- Job: keep rain and spray out between a boat's lift-off hatch and the raised rim that it covers.
- The hatch's outline is the datum: 188 mm long, 192 mm wide aft and 118 mm wide forward, with straight sides.
- The rim's flat top runs from about 6.5 to 13 mm inside that outline. Magnet seats near the four corners come within about 10 mm of it.
- On each side, 86 mm from the aft edge, a finger hollow of 28 mm radius cuts 8 mm into the rim, whose outer edge lies about 2.6 mm inside the hatch's outline. The seal must pass inside it.
- The top is arched lengthwise at a radius of about 1295 mm.
- With the hatch on, 2.9 mm remain between rim and hatch.
- Magnets hold the hatch with 144 N. The seal may use up to half of that.
- Outdoors, wet, opened several times a day. One per boat, 200 a year.

The closing force is limited, so I want a soft seal with little area. Closed-cell EPDM foam of grade 2A1 takes 14 to 35 kPa at a quarter squeeze and doesn't soak up water.

A 4 mm sheet pressed into 2.9 mm is squeezed by 1.1 / 4 = 28%. The ring is 3 mm wide and covers about 1850 mm². At 35 kPa that is 65 N, and a little more at 28%: about 71 N, just under half of the magnets' pull.

The ring lies 7 to 10 mm inside the hatch's outline. That keeps it off the rim's rounded edge and up against the magnet seats without crossing them. It curves inward round both finger hollows, so the line of contact stays closed. It is cut flat in one piece, without joints, and laid with adhesive on the rim, where the foam follows the gentle arch.

The part in CadQuery (millimetres):

```python
"""Hatch gasket. Closed-cell EPDM foam on the coaming, ASTM D1056 2A1 (14 to 35 kPa at a quarter), squeezed by 28%

Drawn unsqueezed, in its place on the boat: x = 0 is the hatch's middle, y runs forward with the hatch's aft edge at 360, z runs up.
"""

import math
import cadquery as cq

HATCH_WALL = 1.8
DECK_Z = 200
HATCH_Y = (360, 548)
HATCH_HALF = (96, 59)
ARCH_Y, ARCH_Z, ARCH_R = 485, 220, 1300  # the crest of the hatch and its radius
HATCH_PLAY = 0.8
GASKET_T, GASKET_GAP, GASKET_INSET = 4, 2.9, (7, 10)  # the magnets meet and leave this gap to the gasket
COAMING_INSET, FINGER_Y, FINGER_R, FINGER_DEEP = HATCH_WALL + HATCH_PLAY, 446, 28, 8  # a finger hollow under each side of the hatch


def hatch_half(y):
    (aft, fore), (wide, narrow) = HATCH_Y, HATCH_HALF
    return wide + (narrow - wide) * (y - aft) / (fore - aft)


def finger_hollows():
    """Their centres, each turned to face away from the hatch's middle"""
    x = hatch_half(FINGER_Y) - COAMING_INSET - FINGER_DEEP + FINGER_R
    return [
        cq.Location(cq.Vector(x, FINGER_Y, 0)),
        cq.Location(cq.Vector(-x, FINGER_Y, 0), cq.Vector(0, 0, 1), 180),
    ]


def hatch_plan(inset, corner):
    aft, fore = HATCH_Y[0] + inset, HATCH_Y[1] - inset
    side = inset * math.hypot(1, hatch_half(1) - hatch_half(0))
    corners = [(s * (hatch_half(y) - side), y) for s, y in ((1, aft), (1, fore), (-1, fore), (-1, aft))]
    return (
        cq.Sketch()
        .polygon(corners + corners[:1])
        .push(finger_hollows())
        .circle(FINGER_R + inset - COAMING_INSET, mode="s")
        .reset()
        .vertices()
        .fillet(corner)
        .reset()
    )


def arch(drop):
    """All that lies under the hatch's arched top, lowered by drop."""
    return cq.Workplane("YZ", origin=(-200, ARCH_Y, ARCH_Z - ARCH_R)).circle(ARCH_R - drop).extrude(400)


COAMING_DROP = HATCH_WALL + GASKET_GAP


def hatch_block(inset, corner):
    return cq.Workplane("XY", origin=(0, 0, DECK_Z)).placeSketch(hatch_plan(inset, corner)).extrude(30)


gasket = (
    hatch_block(GASKET_INSET[0], 8)
    .cut(hatch_block(GASKET_INSET[1], 4))
    .intersect(arch(COAMING_DROP - GASKET_T))
    .cut(arch(COAMING_DROP))
)

result = gasket
```
